Somebody who wants to stop the robot reaches for this housing on the back of its mast. The mast is a flat-sided box, 110 wide. Take as datum the mast's back on its centre line, 950 mm above the floor.

The housing carries two buttons for 22 mm panel holes, each 32 deep behind the panel. The emergency stop, with a 40 mm head, faces up at datum height. The brake release faces rearward, well apart from it, and stands 10 proud. Their leads come out of a 25 mm hole in the mast, 60 below the datum.

Four M5 threads in the mast are at ±38 across, 12 and 88 below the datum. A fist may strike the stop with 250 N from above. The robot's cover is lowered past the housing, so nothing, buttons included, may reach more than 70 mm behind the mast. Daily wiping with disinfectant; yellow, as stops are. 60 a year.

Two buttons at right angles, an open back and a flange make a shape that is awkward to fold and costly to mould for 60 a year. Printed in nylon powder it is one piece without a tool. It is tumbled smooth and painted yellow.

The box is 56 wide, 52 deep and 100 high, with 3 mm walls. With the release button it reaches 62 mm behind the mast. The stop's body ends 32 mm below the top, and the release sits 70 mm down, so the two bodies are 27 mm apart. The release's inner end stays 20 mm off the mast, which leaves room for the leads. Both holes are 22.5 mm.

A 4 mm flange, 96 wide, takes the four screws beside the box, where a key reaches them. The stop's axis is 28 mm behind the mast, so a blow makes 250 N × 28 mm = 7 N·m and pulls 46 N on each upper screw. The box's outer edges and the flange's four corners have a 6 mm radius for wiping; the flange's rim is square. The flange is bedded in sealant, which keeps disinfectant that runs down the mast out of the open back.

The model, in OpenSCAD:

```openscad
// Stop housing. Open toward the mast; the origin lies on the mast's back, level with the housing's top.

$fn = 96;
eps = 0.01;

SIDES = [-1, 1];
CLEAR = 5.5;  // M5 clearance hole, ISO 273 medium

function four(x, y, about = [0, 0]) =
    [for (sx = SIDES, sy = SIDES) [about[0] + sx * x, about[1] + sy * y]];

STOP_Y = 28;
RELEASE_DROP = 70;
HOUSING_HOLE = 22.5;
HOUSING_W = 56;
HOUSING_D = 52;
HOUSING_H = 100;
HOUSING_WALL = 3;
HOUSING_R = 6;
HOUSING_FLANGE_W = 96;
HOUSING_FLANGE_T = 4;
HOUSING_SCREWS = four(38, 38, [0, -HOUSING_H / 2]);

// Round post along z with a domed top
module post(h, r) {
    rotate_extrude()
        polygon(concat(
            [[0, 0], [r, 0]],
            [for (i = [0 : 24]) [r * cos(i * 90 / 24), h - r + r * sin(i * 90 / 24)]]
        ));
}

// Box hanging from z = 0 and reaching back from y = 0, rounded everywhere but at its front
module hanging_box(w, d, h, r) {
    hull()
        for (p = four(w / 2 - r, h / 2 - r, [0, -h / 2]))
            translate([p[0], 0, p[1]])
                rotate([-90, 0, 0])
                    post(d, r);
}

module flange() {
    translate([0, HOUSING_FLANGE_T, 0])
        rotate([90, 0, 0])
            linear_extrude(HOUSING_FLANGE_T)
                difference() {
                    translate([0, -HOUSING_H / 2])
                        offset(r = HOUSING_R)
                            square([HOUSING_FLANGE_W - 2 * HOUSING_R, HOUSING_H - 2 * HOUSING_R], center = true);
                    for (p = HOUSING_SCREWS)
                        translate(p)
                            circle(d = CLEAR);
                }
}

module room() {
    translate([0, -eps, -HOUSING_WALL])
        hanging_box(
            HOUSING_W - 2 * HOUSING_WALL,
            HOUSING_D - HOUSING_WALL + eps,
            HOUSING_H - 2 * HOUSING_WALL,
            HOUSING_R - HOUSING_WALL
        );
}

module seat_hole() {
    translate([0, 0, -2 * HOUSING_WALL])
        cylinder(h = 2 * HOUSING_WALL + eps, d = HOUSING_HOLE);
}

difference() {
    union() {
        hanging_box(HOUSING_W, HOUSING_D, HOUSING_H, HOUSING_R);
        flange();
    }
    room();

    // Stop seat
    translate([0, STOP_Y, 0])
        seat_hole();

    // Release seat
    translate([0, HOUSING_D, -RELEASE_DROP])
        rotate([-90, 0, 0])
            seat_hole();
}
```
